Please design the bar that guides two sprung pins, which hold a sliding ware tray at either end of its travel. It also carries the front guard of the stage.

Datum: stage top, centre of the instrument, rear face of the guard; y runs rearward to the tray.

- Pins: 3 mm shank, 6.6 mm long under a head 4.5 mm across and 1.5 mm thick. Axes at x = ±51.75, z = 12.5. With the tray off, their tips must stop at y = 11.6.
- Springs: 4.2 mm outside, 10.5 mm long with the tray off, pushing with 5 to 7 N from the floor of 4.7 mm bores, 7 mm deep, in the guard's rear face, in line with the pins. The tray pushes each pin sideways with about 10 N.
- Tray front: y = 10, sliding along x.
- Guard: M4 threads at x = ±40, z = 9.
- Stage: 4.5 mm holes from below at x = ±24, y = 4.75.
- Guard top: z = 24.

Ethanol wiping; 300 a year.

The pins must slide freely yet stay captive when the tray is lifted off. A stepped bore does both. It is 4.7 mm wide for the first 5 mm from the guard, for head and spring, then 3.05 mm for the shank. The step at y = 5 catches the head, and 5 + 6.6 puts the tip at 11.6 mm.

I mill the bar from 6061-T6 and anodise it. At 9.5 mm thick it leaves 0.5 mm to the tray and gives each pin 4.5 mm of guide, one and a half diameters. It is 120 mm long, just past the pins, and 18 mm high, so it stays below the guard's top.

The guard screws enter from the tray side, with their heads sunk in 8 mm counterbores so that the tray passes. Two M4 threads, 10 mm deep, take the screws from under the stage.

CAD program (build123d, mm):

```python
"""Detent bar."""

from build123d import *

DOWN = (0, 0, -1)
FRONT = (0, -1, 0)
BACK = (0, 1, 0)
BELOW = (Align.CENTER, Align.CENTER, Align.MAX)
BEHIND = (Align.CENTER, Align.MIN, Align.MIN)
CUT, SIDES = Mode.SUBTRACT, (-1, 1)
THREAD_PITCH = {2.5: 0.45, 3: 0.5, 4: 0.7, 5: 0.8, 6: 1, 8: 1, 16: 1}  # M8 and M16 are fine
CLEARANCE = {2.5: 2.7, 3: 3.4, 4: 4.5, 5: 5.5, 6: 6.6}
COUNTERBORE = {2.5: 5, 3: 6.5, 4: 8, 5: 10, 6: 11}


def pairs(x, *others):
    return [(side * x, other) for side in SIDES for other in others]


def sink(d):
    return d + 0.5


FOOT_H = 18
BASE_T = 12
BASE_TOP = FOOT_H + BASE_T
PLINTH_H = 36
STAGE_T = 10
STAGE_Z = BASE_TOP + PLINTH_H
STAGE_TOP = STAGE_Z + STAGE_T
NEST_X = 68
DIMPLE_X = 120
DIMPLE_Z = 88.5
DETENT_GUIDE = 4.5
DETENT_X = DIMPLE_X - NEST_X - 0.25  # on the dimple's flank, so that it presses the tray against its stop
BAR_L, BAR_T, BAR_H, BAR_SCREW_X, DETENT_BORES = 120, 9.5, 18, 24, (3.05, 4.7)
DETENTS = pairs(DETENT_X, DIMPLE_Z)
GUARD_SCREWS = pairs(40, BAR_H / 2)


def level(z, spots):
    return [(x, y, z) for x, y in spots]


def wall(y, spots, z=0):
    return [(x, y, z + h) for x, h in spots]


def facing(way, points):
    return [Plane(point, z_dir=way).location for point in points]


def drilled(way, points, d, depth):
    with Locations(*facing(way, points)):
        Cylinder(d / 2, depth, align=BELOW, mode=CUT)


def tapped(way, points, d, depth):
    """Blind threads, drilled two pitches deeper."""
    drilled(way, points, d, depth)
    drilled(way, points, d - THREAD_PITCH[d], depth + 2 * THREAD_PITCH[d])


def counterbored(way, points, d, depth):
    drilled(way, points, CLEARANCE[d], depth)
    drilled(way, points, COUNTERBORE[d], sink(d))


with BuildPart() as bar:
    Box(BAR_L, BAR_T, BAR_H, align=BEHIND)
    drilled(FRONT, wall(0, DETENTS, -STAGE_TOP), DETENT_BORES[0], BAR_T)
    drilled(FRONT, wall(0, DETENTS, -STAGE_TOP), DETENT_BORES[1], BAR_T - DETENT_GUIDE)
    counterbored(BACK, wall(BAR_T, GUARD_SCREWS), 4, BAR_T)
    tapped(DOWN, level(0, pairs(BAR_SCREW_X, BAR_T / 2)), 4, 10)

result = bar.part
```
